Grippers bolt to this piece at the end of a 3 kg robot arm. Users change them often, so its threads must last.

**Tool side:** ISO 9409-1-25-4-M4. That is a 31.5 mm rim, a 16 mm centre recess, four M4 on a 25 mm circle at 45°, and a 4 mm pin hole on the same circle at 90°.

**Drive side,** heights from the drive's flat output face, 44 mm across: a centring spigot, 19.96 mm across, stands 2.2 high. A 2 mm dowel stands 2.5 high on a 37 mm circle at 30°. Six M2.5 × 6 cap screws on that circle, the first at 0°, go in from the tool side; the drive's threads begin 1 mm below the face.

**Load:** 19 N m peak about the axis. The tool face may stand up to 12 mm high and the piece may be 50 mm across. A tool's plate must lie flat over the drive screws. 100 a year.

Threads that are used often decide the material. 303 stainless resists wear and rust and turns freely. Stainless screws can seize in its threads, though, so tools must be bolted on with greased screws of zinc-plated steel. The piece is turned from bar, then drilled, reamed and tapped.

It has two steps. The lower is 44 mm across, like the drive's face, and 5 mm high. The upper is the standard 31.5 mm rim, and the tool face stands at 10.5. That height holds M4 threads for 6 mm of screw, with the 4 mm deep centre recess above and a 2.5 mm deep pilot bore for the spigot below. Between those two, 4 mm of steel remains.

The drive screws are the tight spot. Their counterbores are 5.3 mm across, which leaves 0.1 mm to the rim and 0.85 to the outside. They are 3 mm deep, so the heads lie 0.5 under the step. The 2 mm left under each head gives 3 mm of thread in the drive. At peak torque each screw's joint must hold 19 / 0.0185 / 6 = 171 N. The dowel's blind hole clocks the flange.

CAD program (OpenSCAD, mm):

```openscad
// Tool flange. The drive's output face lies at z = 19, and the tool side is up.

$fn = 96;
eps = 0.01;

LEAD_IN = 0.5;
EDGE = 0.3;
M2_5_CLEARANCE = 2.9;
M4_PITCH = 0.7;
PILOT_DEPTH = 2.5;

output_d = 44;
spline = 6;
race = 8;
stand = 4;
dowel = 2;
dowel_long = 6;
out_screws = 6;
out_circle = 37;
disc = 1;
web = 2;
pilot = 20;

FLANGE_STEP = 5;
FLANGE_HIGH = 10.5;
FLANGE_BOSS = 31.5;
FLANGE_CIRCLE = 25;
FLANGE_RECESS = 16;
FLANGE_RECESS_DEEP = 4;
FLANGE_PIN = 4;
FLANGE_PIN_DEEP = 5;
FLANGE_THREAD = 4;
FLANGE_THREAD_DEEP = 6;
FLANGE_COUNTERBORE = 5.3;

face = spline + race + stand + disc;
top = face + FLANGE_HIGH;
step = face + FLANGE_STEP;
output_angles = [for (k = [0 : out_screws - 1]) 360 * k / out_screws];

// Half section of the flange: [radius, z]
module profile() {
    polygon([
        [0, top - FLANGE_RECESS_DEEP],
        [FLANGE_RECESS / 2, top - FLANGE_RECESS_DEEP],
        [FLANGE_RECESS / 2, top - EDGE],
        [FLANGE_RECESS / 2 + EDGE, top],
        [FLANGE_BOSS / 2 - LEAD_IN, top],
        [FLANGE_BOSS / 2, top - LEAD_IN],
        [FLANGE_BOSS / 2, step],
        [output_d / 2 - LEAD_IN, step],
        [output_d / 2, step - LEAD_IN],
        [output_d / 2, face + EDGE],
        [output_d / 2 - EDGE, face],
        [pilot / 2 + EDGE, face],
        [pilot / 2, face + EDGE],
        [pilot / 2, face + PILOT_DEPTH],
        [0, face + PILOT_DEPTH]
    ]);
}

module circle_of(diameter, angles, z = 0) {
    for (a = angles)
        rotate([0, 0, a]) translate([diameter / 2, 0, z]) children();
}

// A hole down from z = 0
module plain(d, depth) {
    translate([0, 0, -depth]) cylinder(d = d, h = depth + eps);
}

module clearance(d, depth, recess_d, recess_deep) {
    plain(d, depth + eps);
    plain(recess_d, recess_deep);
}

// Thread for a screw that goes in by reach; it runs 1.6 pitches further.
module tapped(d, pitch, reach) {
    depth = reach + 1.6 * pitch;
    plain(d, depth);
    plain(d - pitch, depth + 1.6 * pitch);
}

// Reamed hole for a dowel that goes in by reach.
module dowelled(reach) {
    plain(dowel, reach + 1);
}

// Of the output dowel, into the gear and into the driven piece.
dowel_reach = (dowel_long - disc) / 2;

module tool_flange_holes() {
    circle_of(out_circle, output_angles, step)
        clearance(M2_5_CLEARANCE, FLANGE_STEP, FLANGE_COUNTERBORE, FLANGE_STEP - web);
    circle_of(FLANGE_CIRCLE, [45, 135, 225, 315], top)
        tapped(FLANGE_THREAD, M4_PITCH, FLANGE_THREAD_DEEP);
    circle_of(FLANGE_CIRCLE, [90], top)
        plain(FLANGE_PIN, FLANGE_PIN_DEEP);
    // Between the first two output screws.
    circle_of(out_circle, [output_angles[1] / 2], face)
        rotate([180, 0, 0]) dowelled(dowel_reach);
}

difference() {
    rotate_extrude($fn = 192) profile();
    tool_flange_holes();
}
```
